This half-shell closes a toy robot's left leg on the side that faces the gearbox. We need 100,000 a year.

From the hip axis at the leg's split plane, inward:
- The gearbox's bosses end 11.1 mm away. A 4 mm axle comes through at the hip. The crank's drum, 10.2 mm across and 16 mm above the hip, reaches to 9.6 mm.
- A fixed 2.5 mm rod, 12 mm behind the hip, must enter the eye of a link inside the leg. The eye is 7 mm across, ends 6.4 mm inward and swings 9 degrees each way about the hip. The leg is slid on blind, so the eye has to be waiting for the rod. The eye's bore opens in a 5.9 mm funnel, and the rod's point is 1.3 mm across.
- A drive lever, 13.6 mm wide, lies from 6 to 9.2 mm and rises 23 mm above the hip. It has a 4.1 mm hole 11.5 mm below the hip, to be keyed to the leg against 304 N. The outer shell has a seat for the key from 5.9 mm.
- The outer shell brings four screw posts, 4.6 mm thick, at (back, down) 0, 70; 10, 35; 32, 25; and -11, 6. They end 6.3, 2, 0 and 0 mm inward. Screws are 2.3 x 8.
- The foot's tower reaches 5.2 mm inward and turns on the lowest post, which is 5.7 mm thick as far as 5.35 mm. A 2.5 x 12 mm pin, pressed through the tower 12 mm behind that post, must be kept in.
- A mock piston is held between the shells by its 7.9 mm head at (back, down) 5, 17 and by a tab, 4 mm wide and 1.6 mm thick, at -4, 51.

Nobody looks between the legs, so this ABS moulding takes all four screw heads. Each sits in a deep well whose mouth also centres the outer shell's post by 0.8 mm.

The blind assembly decides the main feature: a curved slot, 7.5 mm wide, on a 12 mm radius about the hip. The link's 7 mm eye lies 3 mm deep in it, so it can swing but can't wander, and the rod comes in through the same slot. Along the slot the eye can still lie 2.2 mm off the middle. Its funnel takes the rod's point up to (5.9 - 1.3)/2 = 2.3 mm off. Even with the leg upright that leaves only 0.1 mm, which half a degree of lean uses up. So the sole must be held level as the leg goes on: the link stands on the foot's pin, as far behind the ankle as the rod is behind the hip, and then keeps the eye in line with the rod.

The lever is keyed by a 4 mm peg that passes through it and on into the outer shell. Held on both sides, it shears at 304/2 over 12.6 mm² = 12 MPa. Bending weighs more: with 3.2 mm of lever between 1.5 mm of wall and 2.3 mm of seat, and both ends taken as loose, it is 304 x (3.2 + 1.5 + 2.3)/8 = 266 N mm, which over 6.3 mm³ makes 42 MPa. ABS has a bending strength of about 65 MPa, so the peg holds, but near its yield. A 14 mm wide opening at the top lets the lever out and the crank's drum in.

At the hip, the inner face is 10.8 mm from the split plane and so clears the gearbox's bosses by 0.3 mm. The shell's walls are 1.5 mm, those of the slot and the wells 1 mm.

The part in CadQuery (millimetres):

```python
"""Left inner leg. x = 0 is the split plane, y runs back and z up; the hip axis is at y = -2, z = 89.

The half is drawn with inward as +x and mirrored at the end, so that inward is -x in the result.
"""

import math
import cadquery as cq

X, Y, Z = cq.Vector(1, 0, 0), cq.Vector(0, 1, 0), cq.Vector(0, 0, 1)
WALL = 1.5
EDGE = 0.7  # edge radius
DRAFT = math.tan(math.radians(1))
BOSS_DRAFT = math.tan(math.radians(0.6))
ENGRAVE = 0.35
CLEAR_D, POST_D, WELL_D, WELL_BORE, WELL_FLOOR, SPIGOT = 2.5, 4.6, 6.8, 4.8, 1.4, 0.8
HIP = (-2, 89)
LEG_LENGTH = 70
LINK_GAP = 12
ANKLE = (HIP[0], HIP[1] - LEG_LENGTH)
REAR_ANKLE = (ANKLE[0] + LINK_GAP, ANKLE[1])
HIP_DRUM, HIP_DRUM_R, HIP_IN = (-3, 86.4), 16.8, 10.8
KNEE, KNEE_R, KNEE_X, KNEE_STRAP = (27.2, 63), 13, 14, 3.8
SHIN_X = 12
SHIN_FRONT = [(-15, 28), (2.3, 47.8)]
SHIN_BAND = [(8.6, -8.3, 23.3), (8.6, 7.3, 46.5), (SHIN_X, -5.2, 20.6)]
HIP_BOX = dict(about=(0, -4, 82), side=[(-17, 97), (-20.6, 93.5), (-20.6, 78.4), (-9, 71), (8, 68.6), (12, 80), (6, 97), (-17, 97)], top=[(6.6, -20.6), (10.2, -17), (10.2, 12)],
               bevels=[[(6.6, -20.6, 79.4), (6.6, -9, 71.8), (10.2, -9, 75.8)]])
THIGH = dict(about=(0, 16, 78), side=[(0, 101), (11, 98), (37.5, 73), (30, 57), (7, 66), (0, 80), (0, 101)], top=[(9.4, 0), (9.4, 40)], bevels=[[(6.4, 11, 98), (6.4, 37.5, 73), (9.4, 9, 95.8)]])
SHIN = dict(about=(0, 14, 35), side=[(-17.9, 9), (19, 63.9), (35.6, 62), (28.2, 9), (-17.9, 9)], top=[(SHIN_X, -20), (SHIN_X, 40)],
            bevels=[SHIN_BAND, [(SHIN_X, 25, 48), (SHIN_X, 19, 22), (7.6, 33.7, 48)]])
RIDGE = dict(about=(0, 0, 32), side=[(-15, 10), *SHIN_FRONT, (16, 47.8), (6, 10), (-15, 10)], bevels=[[(5.2, -15, 28), (5.6, 2.3, 47.8), (8.6, -8.3, 23.3)]], top=[(9.6, -20), (9.6, 20)])
WEB = dict(about=(0, 11, 57), side=[(-1, 42), (7.4, 73), (22, 73), (22, 42), (-1, 42)], bevels=[[(3.4, 0, 47.4), (3.8, 5.8, 70), (8.6, 16, 60)]], top=[(8.9, 0), (8.9, 20)])
CUFF = dict(about=(0, -5, 17), side=[(-26.4, 9), (-15.6, 27.9), (-12, 28.6), (4, 28.6), (4, 9), (-26.4, 9)],
            bevels=[[(5.4, -15.4, 28), (12.6, -5.6, 20.4), (14.7, -6.8, 12)], [(5, -15, 28.2), (12.6, -5.2, 20.5), (9, -3, 25.5)]], top=[(15.4, -20), (15.4, 5)])
INNER_FLARE = dict(about=(4, 8, 16), side=[(-8, 34), (-8, 9.5), (25, 9.5), (25, 34), (-8, 34)],
                   bevels=[[(SHIN_X, 15, 29), (12.2, -4.2, 21), (17, 8, 13)], [(12.2, -5.4, 20.3), (13.8, -6.5, 12), (17, 8, 13)], [(SHIN_X, 15, 29), (16.5, 15, 15), (10.6, 25, 17)]])
HEM = [(-30, 24.8), (-17, 24.4), (-6.5, 12), (6, 12.8), (15, 16.6), (34, 18.6), (34, 0), (-30, 0)]
DAMPER = [(22.6, 50), (15, 36.5)]
LEG_SCREWS = [(6.3, *ANKLE), (2, 8.2, 54.4), (0, 30, 64), (0, -13, 83)]  # x: how far into the inner half the post reaches
LEVER_W = 13.6
LEVER_PEG = (HIP[0], HIP[1] - 11.5)
LEVER_PEG_D = 4
LINK_PLAY = 0.1
HIP_D = 4
EYE_D = 7
EYE_X = 6.4
EYE_SWING = 9.2
PISTON_AT, PISTON_TILT, PISTON_L, PISTON_TAB = (-3.6, 46.4), 14.5, 26, (-9.8, -8.2)
KNUCKLE_SEAT = [(-1.2, 43.85), (2.25, 47.8), (2.15, 47.9), (-1.2, 47.3)]
TOWER_X = 5
PIN_L, ANKLE_D = 12, 5.8  # length of the ankle pin, which the leg's shells shut in; thickness of the post that the foot turns on


def polar(centre, radius, angle):
    return centre[0] + radius * math.cos(math.radians(angle)), centre[1] + radius * math.sin(math.radians(angle))


def on_x(point, x=0):
    return cq.Vector(x, *point)


def group(*parts):
    """Several bodies on one stack, to be added or cut together."""
    return cq.Workplane().newObject([part.val() for part in parts])


def plane_of(points, about):
    """The plane through three points, facing away from about."""
    a, b, c = [cq.Vector(p) for p in points]
    normal = (b - a).cross(c - a).normalized()
    return cq.Plane(a, None, normal if normal.dot(a - cq.Vector(about)) > 0 else -normal)


def faceted(body, inset=0.0):
    """A convex body of flat faces with rounded edges, drafted along x from the seam; inset moves every face inward."""
    side, top = [on_x(p) for p in body["side"]], [cq.Vector(*p, 0) for p in body.get("top", ())]
    faces = list(body["bevels"])
    faces += [[a, b, a + X] for a, b in zip(side, side[1:])]
    faces += [[a, b, a + Z] for a, b in zip(top, top[1:])]
    planes = [(p.origin, p.zDir) for p in (plane_of(face, body["about"]) for face in faces)]
    planes += [(cq.Vector(-p.x, p.y, p.z), cq.Vector(-n.x, n.y, n.z)) for p, n in planes if abs(n.x) > 1e-6]
    radius = 0 if inset else EDGE
    solid = cq.Workplane("XY", origin=body["about"]).box(200, 200, 200)
    for point, normal in planes:
        if abs(normal.x) < DRAFT:
            across = (normal - X * normal.x).normalized()
            slide = X - normal * normal.x
            point = point - slide * (point.x / slide.x)
            normal = (across + X * DRAFT).normalized()
        point = point - normal * (inset + radius)
        if max((v.Center() - point).dot(normal) for v in solid.vertices().vals()) > 0.02:
            solid = solid.cut(cq.Workplane(cq.Plane(point, None, normal)).box(600, 600, 400, centered=(True, True, False)))
    core = solid.solids()
    return core.shell(radius).union(core) if radius else core


def block(x, y, z):
    """A box between two values along each axis."""
    (x0, x1), (y0, y1), (z0, z1) = sorted(x), sorted(y), sorted(z)
    return cq.Workplane("XY", origin=(x0, y0, z0)).box(x1 - x0, y1 - y0, z1 - z0, centered=False)


def rod(a, b, d, d_end=None):
    """A cylinder or cone from a to b."""
    way = b - a
    if d_end in (None, d):
        return cq.Workplane(obj=cq.Solid.makeCylinder(d / 2, way.Length, a, way))
    return cq.Workplane(obj=cq.Solid.makeCone(d / 2, d_end / 2, way.Length, a, way))


def turned(profile, origin, axis, seam=Z):
    """The profile (radius, height) revolved about the axis through origin."""
    return cq.Workplane(cq.Plane(origin, seam, seam.cross(axis))).polyline(profile).close().revolve(360, (0, 0, 0), (0, 1, 0))


def led_in(a, b, d, chamfer):
    """A bore from a to b with a lead-in at both mouths."""
    r, length = d / 2, (b - a).Length
    return turned([(0, -0.1), (r + chamfer + 0.1, -0.1), (r, chamfer), (r, length - chamfer), (r + chamfer + 0.1, length + 0.1), (0, length + 0.1)], a, (b - a).normalized())


def narrowed(outline, by):
    """An outline with every side moved inward."""
    points = [cq.Vector(p[0], p[1], 0) for p in outline]
    sides = list(zip(points, points[1:] + points[:1]))
    turn = math.copysign(1, sum(a.cross(b).z for a, b in sides))
    inward = [Z.cross(b - a).normalized() * turn for a, b in sides]
    return [(p + (m + n) * (by / (1 + m.dot(n)))).toTuple()[:2] for p, m, n in zip(points, inward[-1:] + inward, inward)]


def prism(outline, start, end, draft=0.0):
    """An outline in the side view, extruded from start to end; draft narrows it on the way."""
    near = [on_x(p, start) for p in outline]
    far = [on_x(p, end) for p in narrowed(outline, abs(end - start) * draft)]
    sides = [[near[k - 1], near[k], far[k], far[k - 1]] for k in range(len(near))]
    faces = [cq.Face.makeFromWires(cq.Wire.makePolygon(face, close=True)) for face in (near, far, *sides)]
    return cq.Workplane(obj=cq.Solid.makeSolid(cq.Shell.makeShell(faces)))


def box2(a, b):
    return [(a[0], b[0]), (a[1], b[0]), (a[1], b[1]), (a[0], b[1])]


def strip(a, b, width):
    """The outline of a straight band from a to b."""
    side = Z.cross(cq.Vector(b[0] - a[0], b[1] - a[1], 0)).normalized() * (width / 2)
    return [(p[0] + s * side.x, p[1] + s * side.y) for p, s in ((a, 1), (b, 1), (b, -1), (a, -1))]


def layer(solid, plane, low, high):
    """What lies between two heights over a plane: for ribs and grooves on a slanted face."""
    return solid.intersect(cq.Workplane(plane).workplane(offset=low).box(400, 400, high - low, centered=(True, True, False)))


def well(at, way, length):
    """The tube that takes a screw's head and centres its post."""
    return rod(at + way * SPIGOT, at - way * length, WELL_D, WELL_D + 2 * length * BOSS_DRAFT)


def well_mouth(at, way):
    r = POST_D / 2 + 0.08
    return turned([(0, -WELL_FLOOR - 0.1), (CLEAR_D / 2, -WELL_FLOOR - 0.1), (CLEAR_D / 2, 0), (r, 0), (r, SPIGOT - 0.3), (r + 0.4, SPIGOT + 0.1), (0, SPIGOT + 0.1)], at, way)


def well_bore(at, way, length):
    return rod(at - way * WELL_FLOOR, at - way * length, WELL_BORE, WELL_BORE + 2 * length * BOSS_DRAFT)


def leg_skin(inset=0.0):
    """The outer body of a leg's inner half."""
    side = HIP_IN
    drum = [(0, -3), (HIP_DRUM_R + 0.1 - inset, -3), (HIP_DRUM_R - 0.15 - inset, side - 3.4 - 0.4 * inset), (HIP_DRUM_R - 0.6 - inset, side - 2.4 - 0.6 * inset), (HIP_DRUM_R - 3 - 0.4 * inset, side - inset), (0, side - inset)]
    knee = [(0, -3), (KNEE_R + 0.1 - inset, -3), (KNEE_R - 0.15 - inset, KNEE_X - 3.4 - 0.3 * inset), (KNEE_R - 2 - 0.6 * inset, KNEE_X - inset), (0, KNEE_X - inset)]
    bodies = [faceted(body, inset) for body in (HIP_BOX, THIGH, SHIN, RIDGE, WEB, CUFF, INNER_FLARE)]
    if not inset:
        strap = turned([(r + ENGRAVE * (r > 0), x + ENGRAVE * (x > 0)) for r, x in knee], on_x(KNEE), X, Z)
        bodies.append(strap.intersect(prism(box2((KNEE[0] - 15, KNEE[0] + 15), (KNEE[1] - KNEE_STRAP, KNEE[1] + KNEE_STRAP)), -4, 16, DRAFT)))
    return bodies[0].union(group(*bodies[1:], turned(drum, on_x(HIP_DRUM), X, Y), turned(knee, on_x(KNEE), X, -Y)))


def leg_notches():
    """Openings that run in from the seam: the hem, the piston's sockets and the lever's way."""
    tilt = math.radians(PISTON_TILT)
    way = cq.Vector(0, math.sin(tilt), math.cos(tilt))
    top = on_x(PISTON_AT) + way * PISTON_L
    tab = block((-1, 2.2), (-3.5, 3.5), (PISTON_TAB[0] - 0.1, PISTON_TAB[1] + 0.1))
    return group(
        prism(HEM, -1, 30, -BOSS_DRAFT),
        rod(top - way * 5.6, top + way * 0.2, 8.2),
        tab.rotate((0, 0, 0), (1, 0, 0), -PISTON_TILT).translate(on_x(PISTON_AT)),
        prism(KNUCKLE_SEAT, -1, 5.8),
        prism(box2((HIP[0] - LEVER_W / 2 - 0.2, HIP[0] + LEVER_W / 2 + 0.2), (96.8, 106)), -1, 13),
    )


def eye_guide(width, end):
    """The path of the follower's eye through the inner half of a leg."""
    r = width / 2
    return (
        cq.Workplane("YZ", origin=(EYE_X - 3, 0, 0))
        .moveTo(*polar(HIP, LINK_GAP + r, -EYE_SWING))
        .threePointArc(polar(HIP, LINK_GAP + r, 0), polar(HIP, LINK_GAP + r, EYE_SWING))
        .threePointArc(polar(polar(HIP, LINK_GAP, EYE_SWING), r, EYE_SWING + 90), polar(HIP, LINK_GAP - r, EYE_SWING))
        .threePointArc(polar(HIP, LINK_GAP - r, 0), polar(HIP, LINK_GAP - r, -EYE_SWING))
        .threePointArc(polar(polar(HIP, LINK_GAP, -EYE_SWING), r, -EYE_SWING - 90), polar(HIP, LINK_GAP + r, -EYE_SWING))
        .close()
        .extrude(end - EYE_X + 3, taper=-0.6)
    )


inner, side = leg_skin(WALL / 2), HIP_IN
spots = [cq.Vector(p) for p in LEG_SCREWS]
collar = rod(on_x(ANKLE, TOWER_X + 0.5), on_x(ANKLE, 20), ANKLE_D + 1.8, ANKLE_D + 2.1)

half = leg_skin().cut(group(leg_skin(WALL), block((-40, 0), (-50, 60), (0, 120))))

# Ribbed pad on the hip, mock damper
ribs = [prism([(-20, z), (-21.2, z + 0.15), (-21.2, z + 0.95), (-20, z + 1.1)], 0, 4.6, DRAFT) for z in (80.2 + 1.4 * k for k in range(9))]
half = half.union(group(*ribs, prism(box2((-20.8, -20), (79.6, 93)), 0, 5.2, DRAFT)))
top, eye = DAMPER
half = half.union(group(
    prism(strip(top, eye, 4.6), SHIN_X - 0.9, SHIN_X + 1.2, 0.25),
    rod(on_x(eye, SHIN_X - 0.6), on_x(eye, SHIN_X + 1.9), 6.6, 5.4),
    rod(on_x(top, SHIN_X - 0.9), on_x(top, SHIN_X + 1.5), 5.4, 4.4),
))
down = cq.Vector(eye[0] - top[0], eye[1] - top[1], 0).normalized()
half = half.union(group(*[
    prism(strip(*[(top[0] + down.x * t, top[1] + down.y * t) for t in (k, k + 1)], 4), SHIN_X + 0.2, SHIN_X + 1.6, 0.2) for k in (4, 6, 8)
]))
y, z = REAR_ANKLE
half = half.union(prism(box2((y - 0.65, y + 0.55), (z - 2.6, z + 2.6)), PIN_L / 2 + 0.3, 24, -BOSS_DRAFT).intersect(inner))  # keeps the ankle pin in

# Boss of the knee, seams and rivets
band = plane_of(SHIN_BAND, SHIN["about"])
ridge = plane_of(RIDGE["bevels"][0], RIDGE["about"])
boss = turned([(0, KNEE_X - 0.2), (6.6, KNEE_X - 0.2), (6.1, KNEE_X + 0.7), (0, KNEE_X + 0.7)], on_x(KNEE), X)
half = half.union(boss.intersect(block((0, 20), (0, 50), (40, KNEE[1] + KNEE_STRAP - 0.8))))
half = half.cut(group(
    layer(prism(strip((6.9, 46.2), (3.6, 47), 0.6), 0, 20), ridge, -ENGRAVE, 0.3),
    prism(strip((12.6, 30.6), (9.8, 29.4), 0.6), SHIN_X - 0.5, SHIN_X + 0.1),
))
half = half.cut(group(
    rod(on_x(eye, SHIN_X + 1.5), on_x(eye, SHIN_X + 3), 3),
    layer(prism(strip((6.6, 46.4), (10.2, 43.8), 0.6), 0, 20), band, -ENGRAVE, 1),
    *[layer(rod(on_x(p), on_x(p, 20), 1.5), band, -ENGRAVE, 1) for p in ((6.9, 42), (5.4, 39.6))],
))

# Wells for the screws, the ankle's collar and the lever's peg
clip = inner.union(block((-1, 0.1), (-30, 40), (10, 100)))
half = half.union(group(
    *[well(at, -X, 20).intersect(clip) for at in spots],
    collar.intersect(clip),
    rod(on_x(LEVER_PEG, side - 1), on_x(LEVER_PEG, 3.6), LEVER_PEG_D, LEVER_PEG_D - 0.12),
))
half = half.cut(group(*[well_bore(at, -X, 20) for at in spots]))
half = half.cut(group(*[well_mouth(at, -X) for at in spots], led_in(on_x(HIP, side - WALL), on_x(HIP, side), HIP_D + LINK_PLAY, 0.3)))

# Guide that keeps the follower's eye in the rod's way while the leg is put on
half = half.union(eye_guide(EYE_D + 2.5, side - 0.8))
half = half.cut(eye_guide(EYE_D + 0.5, side + 1))
half = half.cut(leg_notches())

result = half.mirror("YZ")
```
